A dark piece with a dummy camera lens fills the brow of a toy robot's face, above its visor. Seen from the front and measured from the lens axis, which lies on the middle plane, the opening begins at a point 8.8 mm below, spreads to 15.8 mm on each side at 2.6 mm above and to 20.4 mm at 3.1 mm above, and closes in to 12.6 mm on each side at 10 mm above. These are its corners before rounding, by 4 mm at the point and 6 mm at the top. The visor's upper edge bounds it below and the helmet's rim above; toward the sides, the visor's shoulders round away from this outline. The floor behind it is 1.5 mm thick, and the helmet's skin lies about 12.7 mm in front of that floor. One 2 × 8 mm tapping screw comes through the floor on the lens axis. Children's fingers will press and pick at it. Yearly quantity: 100,000.

A single screw on the axis has to hold it, so the outline does the rest: the insert stands 0.15 mm off the helmet's rim and 0.25 mm off the visor, and cannot turn. Where the visor's shoulders round away, from about 11 mm beside the axis outward, the gap grows to 1.4 mm, and a fingernail can get in. If it lifts the edge with 20 N, 18 mm from the axis, the insert tips about its far corner, 20 mm beyond the axis, and pulls on the screw with 20 × 38 / 20 = 38 N; the thread in the boss holds several times that. It is injection moulded in dark ABS, which needs no paint and takes a tapping screw.

The plate lies on the floor and sweeps up in a flare to a lens 12 mm across. The lens ends 10.6 mm above the floor, about 2 mm below the helmet's skin, so a fall lands on the helmet first. Stepped rings in its face make it look like glass and metal.

A solid lens would sink as it cools. It is therefore hollow behind, to within 2.9 mm of its face, and a 4.2 mm boss stands in the hollow. The plate and the flare are 1.4 to 1.6 mm thick, and the sides along the outline 1.1 mm. The screw bites 6.5 mm into that boss. The rings leave at least 1.5 mm in front of the hollow. The lens's rim, outside the rings, is still up to 2.4 mm thick and may sink a little. If the first mouldings show it, the hollow must go 0.7 mm further forward behind the outer ring: that thins the rim to 2 mm and still leaves 1.5 mm behind the ring.

The part in CadQuery (millimetres):

```python
"""Forehead insert, in the whole robot's coordinates: the lens axis lies at x = 0, z = 246.8, the floor's face at y = -26, and the front looks toward -y."""

import math
import cadquery as cq

DRAFT = 1.0  # shells
CORE_DRAFT = 0.6  # ribs, bosses and bores
FACE_FLOOR = -26
FACE_LINE = [(0, 189.3, 40), (21, 193, 22), (31.3, 205, 22), (31.3, 243, 14), (20.5, 249.8, 3), (12.6, 256.8, 6)]  # left half of the whole face's opening, which holds visor and insert
FOREHEAD_LINE = [(0, 238, 4), (15.8, 249.4), (20.4, 249.9), FACE_LINE[5]]
LENS_Z, LENS_R = 246.8, 6
SMALL = (2, 1.6, 2.3, 4.1, 6.5, 4.2)


def tan(degrees):
    return math.tan(math.radians(degrees))


def both_sides(half):
    """A symmetric outline from its left half."""
    return [*half, *((-p[0], *p[1:]) for p in half[::-1] if p[0])]


def outline(corners, grow, y):
    """A wire at y through corners (x, z, radius), moved outward by grow."""
    points, n = [cq.Vector(c[0], c[1]) for c in corners], len(corners)
    bends = []
    for k, corner in enumerate(corners):
        a = (points[k] - points[k - 1]).normalized()
        b = (points[(k + 1) % n] - points[k]).normalized()
        tip = points[k] + cq.Vector(a.y + b.y, -a.x - b.x) * (grow / (1 + a.dot(b)))
        if corner[2:]:
            r, half_turn = corner[2] + grow, a.getAngle(b) / 2
            back = r * math.tan(half_turn)
            middle = tip + (b - a).normalized() * (r * (1 / math.cos(half_turn) - 1))
            bends.append([tip - a * back, middle, tip + b * back])
        else:
            bends.append([tip])

    start = bends[-1][-1]
    wire = cq.Workplane("XZ", origin=(0, y, 0)).moveTo(start.x, start.y)
    for first, *arc in bends:
        wire = wire.lineTo(first.x, first.y)
        if arc:
            middle, last = arc
            wire = wire.threePointArc((middle.x, middle.y), (last.x, last.y))
    return wire.close().val()


def prism(corners, start, end, grow=0, draft=CORE_DRAFT):
    """An outline drawn from start to end, narrowing by its draft."""
    wires = [outline(corners, grow, start), outline(corners, grow - abs(end - start) * tan(draft), end)]
    return cq.Workplane(obj=cq.Solid.makeLoft(wires, True))


def turned(steps):
    """A round body on the lens axis, from steps (place on the axis, radius)."""
    plane = cq.Plane(origin=(0, 0, LENS_Z), xDir=(0.6, 0, 0.8), normal=(-0.8, 0, 0.6))
    rim = [(0, steps[0][0]), *((r, y) for y, r in steps), (0, steps[-1][0])]
    return cq.Workplane(plane).polyline(rim).close().revolve(360, (0, 0), (0, 1))


def post(start, end, d, draft=CORE_DRAFT):
    """A boss or a core pin, d across at start and growing by its draft toward end."""
    return turned([(start, d / 2), (end, d / 2 + abs(end - start) * tan(draft))])


def pilot(start, end, size):
    """The hole that a tapping screw cuts its thread in, with a lead-in."""
    way = math.copysign(1, end - start)
    return turned([
        (start - way * 0.1, size[0] / 2 + 0.1),
        (start + way * 0.4, size[1] / 2 + 0.04),
        (end, size[1] / 2 + 0.04 - abs(end - start) * tan(CORE_DRAFT)),
    ])


def forehead_body(wall=0):
    flare = [(FACE_FLOOR, 30), (FACE_FLOOR - 2, 29), (FACE_FLOOR - 3, 16), (FACE_FLOOR - 5, 10.5), (FACE_FLOOR - 8, LENS_R + 1.2)]
    body = turned([(y + wall * (k > 0), r - wall * 0.6) for k, (y, r) in enumerate(flare)])
    return body.intersect(prism(both_sides(FOREHEAD_LINE), FACE_FLOOR, -45, -0.15 - wall * 0.8, DRAFT))


front = FACE_FLOOR - 10.6
room = (
    forehead_body(1.4)
    .union(post(FACE_FLOOR, front + 2.9, 2 * LENS_R - 3, -DRAFT))
    .cut(post(FACE_FLOOR, front, SMALL[5]))
)
lens = turned([(front + 4, LENS_R), (front + 0.3, LENS_R - 0.1), (front, LENS_R - 0.4), (front, 4.6), (front + 0.7, 4.3), (front + 0.7, 3.3),
               (front + 1.4, 3), (front + 1.4, 2.2), (front + 0.8, 1.4), (front + 0.6, 0.5)])  # the dummy lens

result = (
    forehead_body()
    .union(lens)
    .cut(room)
    .cut(pilot(FACE_FLOOR, front + 2.9, SMALL))
)
```
